The motor that swings a palletizing robot stands upright and drives a large spur wheel below it. This pinion sits on the motor's shaft. All levels are measured down from the motor's flange.

- Shaft: 32 mm, ending at 58 mm, with a 10 × 8 key and an M8 thread in its end.
- Wheel: module 3, 114 teeth, 20° pressure angle, its teeth from 45 to 73 mm. The axes are 204 mm apart.
- Motor and pinion are lowered together through an opening of 80 mm.
- Torque reaches 60 N m in both directions, at up to 3300 rpm, in grease.
- The pinion must come off the shaft when the motor is replaced.
- Yearly need: 200.

Centres of 204 mm at module 3 make 136 teeth together, so the pinion has 22. It is 72 mm over the tips and passes the 80 mm opening.

The shaft ends 13 mm below the top of the wheel's teeth. The pinion grips it with a 56 mm hub above and with the upper part of the toothed ring, where at least 9 mm of steel is left under the tooth roots. The teeth run on 18 mm past the shaft's end. They are 34 mm wide, 3 mm more than the wheel's on each side, so small errors in height don't matter. An M8 screw, its head sunk in the lower face, holds the pinion on.

At 60 N m the tooth force is 60 / 0.033 = 1.8 kN, about 65 MPa at the root. The key, 40 mm long and 3 mm deep in the hub, bears 31 MPa.

The torque reverses with every bag, so the flanks need a hard skin over a tough core. I take 16MnCr5, turned, keyseated, hobbed and case-hardened. The bore is ground afterwards, because hardening distorts it.

CAD program (FreeCAD, mm):

```python
"""Waist pinion."""

import math
import FreeCAD as App
import Part
from FreeCAD import Vector

WAIST_MODULE = 3
WAIST_PINION_TEETH = 22
CLEAR = {3: 3.4, 4: 4.5, 5: 5.5, 6: 6.6, 8: 9, 10: 11, 12: 13.5, 16: 17.5, 24: 25}
BACKLASH = 0.15

# motor shaft
shaft_d, shaft_l = 32, 58
key_w, key_h = 10, 8
shaft_screw = 8

# pinion
teeth_z = (-76, -42)
hub_d, hub_z = 56, (-42, -10)
screw_z = -67
edge = 0.5


def polar(r, angle):
    return r * math.cos(math.radians(angle)), r * math.sin(math.radians(angle))


def half_section(profile):
    points = [Vector(r, 0, z) for r, z in profile]
    return Part.Face(Part.makePolygon(points + points[:1]))


def brick(xs, ys, zs):
    return Part.makeBox(xs[1] - xs[0], ys[1] - ys[0], zs[1] - zs[0], Vector(xs[0], ys[0], zs[0]))


def gear_outline(module, teeth, backlash, z=0.0):
    """Involute teeth of 20 degrees, the first centred on X."""
    pitch_r = module * teeth / 2
    base_r, tip_r, root_r = pitch_r * math.cos(math.radians(20)), pitch_r + module, pitch_r - 1.25 * module
    low = max(base_r, root_r)

    def unroll(r):
        angle = math.acos(min(base_r / r, 1))
        return math.tan(angle) - angle

    def half(r):
        return math.degrees((math.pi * module / 2 - backlash) / (2 * pitch_r) + unroll(pitch_r) - unroll(r))

    def spot(k, r, side):
        return Vector(*polar(r, 360 * k / teeth + side * half(r)), z)

    edges = []
    for k in range(teeth):
        if low > root_r:
            edges.append(Part.makeLine(spot(k, root_r, -1), spot(k, low, -1)))
        edges.append(Part.Arc(*[spot(k, r, -1) for r in (low, (low + tip_r) / 2, tip_r)]).toShape())
        edges.append(Part.makeLine(spot(k, tip_r, -1), spot(k, tip_r, 1)))
        edges.append(Part.Arc(*[spot(k, r, 1) for r in (tip_r, (low + tip_r) / 2, low)]).toShape())
        if low > root_r:
            edges.append(Part.makeLine(spot(k, low, 1), spot(k, root_r, 1)))
        edges.append(Part.makeLine(spot(k, root_r, 1), spot(k + 1, root_r, -1)))
    return Part.Face(Part.Wire(edges))


def keyway_reach():
    """DIN 6885"""
    return shaft_d / 2 + {8: 3.3, 6: 2.8}[key_h]


# Turned blank; the tip chamfers run on past the tip circle, where the tooth gaps are cut away
tip_r = WAIST_MODULE * (WAIST_PINION_TEETH + 2) / 2
outer = [
    (tip_r - edge, teeth_z[0]),
    (tip_r + edge, teeth_z[0] + 2 * edge),
    (tip_r + edge, teeth_z[1] - 2 * edge),
    (tip_r - edge, teeth_z[1]),
    (hub_d / 2, hub_z[0]),
    (hub_d / 2, hub_z[1] - edge),
    (hub_d / 2 - edge, hub_z[1]),
]
inner = [
    (15 / 2, teeth_z[0]),
    (15 / 2, screw_z),
    (CLEAR[shaft_screw] / 2, screw_z),
    (CLEAR[shaft_screw] / 2, -shaft_l),
    ((shaft_d + key_h) / 2, -shaft_l),
    ((shaft_d + key_h) / 2, 4 - shaft_l),
    (shaft_d / 2, 4 - shaft_l),
    (shaft_d / 2, hub_z[1]),
]
gear = half_section(outer + inner[::-1]).revolve(Vector(0, 0, 0), Vector(0, 0, 1), 360)

# Teeth
width = teeth_z[1] - teeth_z[0]
teeth = gear_outline(WAIST_MODULE, WAIST_PINION_TEETH, BACKLASH, teeth_z[0]).extrude(Vector(0, 0, width))
gaps = Part.makeCylinder(WAIST_MODULE * WAIST_PINION_TEETH, width, Vector(0, 0, teeth_z[0])).cut(teeth)
gear = gear.cut(gaps)

# Keyway
gear = gear.cut(brick((0, keyway_reach()), (-key_w / 2, key_w / 2), (4 - shaft_l, hub_z[1])))

result = gear.removeSplitter()
Part.show(result)
```
